Arched lid in the top of a window robot's shell; it carries the controls. Datum: glass at Z 0, body centre at X 0, Y 0.
- Seat in the shell: arch 340 along, 140 across, crown Z 85; half-width 44.5, ends centred at X ±77; 1 deep for the outer 2 mm, then 2 deep. A lug of the shell enters the edge and reaches 4 mm beyond the points (-117.8, -8.8) and (-115.8, -16.4).
- Shell's screw cups: floor at Z 64, at (±70, ±37.5).
- Key: 21.5 across at X 68.5, with 3 wide tabs at Y ±14.5; it mustn't turn.
- Lamp 2.4 at (50, 0); infrared eye 5 at (50, -8.5).
- Control board: top at Z 71.5, screws at (58, ±16).
- Filler neck: 14.4 across, square to the arch at X 101.5. Its foam ring, 21 x 2, rests 3.9 under the face and needs about a third of squeeze.
- Lead's sleeve: 6.6 at X -112.5; clamp at Z 57, screws at (-109.3, ±9).
- Screws 2.6, thread-forming. Visible face; 50,000 yearly.

The panel is the face the user sees, so I want no gate mark on it. It is moulded in ABS with the sprue in the middle of the filler's place. The 14.75 hole is drilled there afterwards and takes the gate away.

The skin is 2 thick and thins to 1 at the edge to lie in the shell's step, with 0.15 of gap all round. Every fixing is a boss on the underside, ending at the height of the part it meets. Pilot holes stop 1.5 under the outer face, so nothing breaks through.

Round the filler the underside has a flat land, square to the neck and 2.5 below the face. That leaves 1.4 for the 2 mm foam, a squeeze of 30 %.

Four thin posts stand in pairs beside the key's tabs. They keep the key from turning and end at the control board's top.

The part in CadQuery (millimetres):

```python
"""Top panel. It is moulded with its sprue where the filler's hole is then drilled, so that no gate lies on its face or edge."""

import math
import cadquery as cq

HALF_W, END_X = 63, 64  # the body's plan: half its width, and the centres of its round ends
CROWN_Z = 85
SKIN = 2
DRAFT = 0.7
CROWN_R, CROSS_R = 340, 140  # the arch along and across
EDGE_X, EDGE_W, RIM_W, PANEL_GAP = 77, 45.5, 1, 0.15  # the shell's top edge: the centres of its round ends and half its width; its rim round the seat; the panel's gap
LAP_W = 2
LAP_T = 1
PILOT_D = 2.1
BOSS_D = 5.6
END_TOWER_Z = 45
PANEL_BOSSES, PANEL_BOSS_Z = [(70, 37.5), (70, -37.5)], 64
NECK_SEAL_D = 21
NECK_LAND = 2.5
CAP_X = 101.5
CAP_NECK_D = 14.4
FILLER_HOLE_D = 14.75
KEY_X = 68.5
KEY_D = 21.5
KEY_TAB_W, KEY_TAB_Y, REST_D = 3, 14.5, 2.2  # a tab at each side runs between two of the panel's posts
LAMP, LAMP_D = (50, 0), 2.4
IR_EYE = (50, -8.5)
IR_EYE_D = 5
CORD_X = -112.5
RELIEF_D = 6.6
CLAMP_X = -109.3
CLAMP_Z = 57
CLAMP_Y = 9
ROPE_HOLES = [(-117.8, -8.8), (-115.8, -16.4)]
ROPE_EYE_W = 8
CLAMP_SCREWS = [(CLAMP_X, CLAMP_Y), (CLAMP_X, -CLAMP_Y)]
COVER_Z = 69.9
COVER_T = 1.6
COVER_SCREWS = [(58, 16), (58, -16)]
COVER_RESTS = [(KEY_X + way * ((KEY_TAB_W + REST_D) / 2 + 0.3), y) for way in (1, -1) for y in (KEY_TAB_Y, -KEY_TAB_Y)]


def tan(degrees):
    return math.tan(math.radians(degrees))


def polar(r, degrees, about=(0, 0)):
    return about[0] + r * math.cos(math.radians(degrees)), about[1] + r * math.sin(math.radians(degrees))


def both_ends(places):
    return [*places, *[(-x, -y) for x, y in places]]


def posts(places, d, root, end):
    """Drafted round posts that hang from their root and are d across at their end."""
    post = cq.Solid.makeCone(d / 2, d / 2 + (root - end) * tan(DRAFT), root - end)
    return cq.Workplane("XY", origin=(0, 0, end)).pushPoints(places).eachpoint(lambda loc: post.moved(loc), True)


def rounds(places, d, z0, z1):
    """Straight pins or holes."""
    return cq.Workplane("XY", origin=(0, 0, z0)).pushPoints(places).circle(d / 2).extrude(z1 - z0)


def crown_z(x, y=0, depth=0):
    """Height of the arched top, or of a surface so deep under it."""
    reach = CROWN_R - CROSS_R + math.sqrt((CROSS_R - depth) ** 2 - y * y)
    return CROWN_Z - CROWN_R + math.sqrt(reach ** 2 - x * x)


def on_crown(x, depth=0):
    """A frame on the middle line of the arch, square to it."""
    lean = math.degrees(math.asin(x / CROWN_R))
    return cq.Location((x, 0, crown_z(x)), (0, 1, 0), lean) * cq.Location((0, 0, -depth))


def crown(depth):
    """All that lies under the arched top, lowered by depth."""
    pivot, half, foot = CROWN_Z - CROWN_R, HALF_W + 10 + depth, 20 + depth
    edge, rise = crown_z(0, half, depth) - pivot, math.sqrt((CROSS_R - depth) ** 2 - half ** 2)
    pull = 4 / 3 * math.tan(math.atan2(half, rise) / 2)
    x, y = half - pull * rise, edge + pull * half
    return (
        cq.Workplane(cq.Plane(origin=(0, 0, pivot), xDir=(0, 1, 0), normal=(1, 0, tan(30 + depth / 4))))
        .moveTo(-half, edge)
        .bezier([(-half, edge), (-x, y), (x, y), (half, edge)])  # an arc of a circle
        .lineTo(half, -pivot - foot)
        .lineTo(-half, -pivot - foot)
        .close()
        .revolve(60 + depth / 2, (0, 0, 0), (1, 0, 0))
    )


def wall_ties(places):
    """Lines from these places out into the side wall."""
    spines = [(max(-END_X, min(END_X, x)), 0) for x, y in places]
    return [((x, y), polar(HALF_W - 1.9, math.degrees(math.atan2(y, x - s[0])), s)) for (x, y), s in zip(places, spines)]


def rope_eye(grow):
    """The lug in the shell's rim; the safety line goes down through one of its holes and up through the other."""
    ties = wall_ties(ROPE_HOLES)
    return (
        cq.Workplane("XY", origin=(0, 0, END_TOWER_Z))
        .polyline([*ties[0], *ties[1][::-1]])
        .close()
        .offset2D(ROPE_EYE_W / 2 + grow)
        .extrude(CROWN_Z)
    )


def rebate(gap):
    """The room over the stepped seat that the top panel lies in, less the gap round it."""
    steps = []
    for inset, depth in ((0, LAP_T), (LAP_W, SKIN)):
        width = 2 * (EDGE_W - RIM_W - inset - gap)
        steps.append(
            cq.Workplane("XY", origin=(0, 0, END_TOWER_Z))
            .slot2D(2 * EDGE_X + width, width)
            .extrude(CROWN_Z)
            .cut(rope_eye(gap))
            .cut(crown(depth))
        )
    return steps[0].union(steps[1])


def through_crown(x, d, wall):
    """Place and size of an upright hole that passes a stem of size d which stands square to the arch at x."""
    lean = math.asin(x / CROWN_R)
    return (x - wall / 2 * math.sin(lean), 0), (d * math.cos(lean) + wall * abs(math.sin(lean))) / 2 + 0.15, d / 2 + 0.15


FILLER_HOLE = through_crown(CAP_X, CAP_NECK_D, NECK_LAND)[0]
drilled = True

cover_top = COVER_Z + COVER_T
screws = (both_ends(PANEL_BOSSES), PANEL_BOSS_Z), (CLAMP_SCREWS, CLAMP_Z), (COVER_SCREWS, cover_top)

land = on_crown(CAP_X, NECK_LAND)
bosses = posts([land.toTuple()[0][:2]], NECK_SEAL_D + 0.4, CROWN_Z, CLAMP_Z).intersect(
    cq.Workplane(cq.Plane(land)).rect(60, 60).extrude(60)
)  # a flat land for the neck's seal
for places, z in screws:
    bosses = bosses.union(posts(places, BOSS_D - 0.4, CROWN_Z, z))
bosses = bosses.union(posts(COVER_RESTS, REST_D, CROWN_Z, cover_top)).intersect(crown(SKIN / 2))

pilots = cq.Workplane("XY")
for places, z in screws:
    pilots = pilots.union(rounds(places, PILOT_D, z, CROWN_Z))
pilots = pilots.intersect(crown(0.75 * SKIN))

panel = rebate(PANEL_GAP).intersect(crown(0)).union(bosses)
place, along, across = through_crown(CORD_X, RELIEF_D, SKIN)
panel = panel.cut(
    cq.Workplane("XY", origin=(0, 0, END_TOWER_Z)).pushPoints([place]).ellipse(along, across).extrude(CROWN_Z)
)
for place, d in (((KEY_X, 0), KEY_D + 0.5), (LAMP, LAMP_D + 0.2), (IR_EYE, IR_EYE_D + 0.2)):
    panel = panel.cut(rounds([place], d, END_TOWER_Z, END_TOWER_Z + CROWN_Z))
panel = panel.cut(pilots)
if drilled:
    panel = panel.cut(rounds([FILLER_HOLE], FILLER_HOLE_D, END_TOWER_Z, CROWN_Z))

result = panel
```
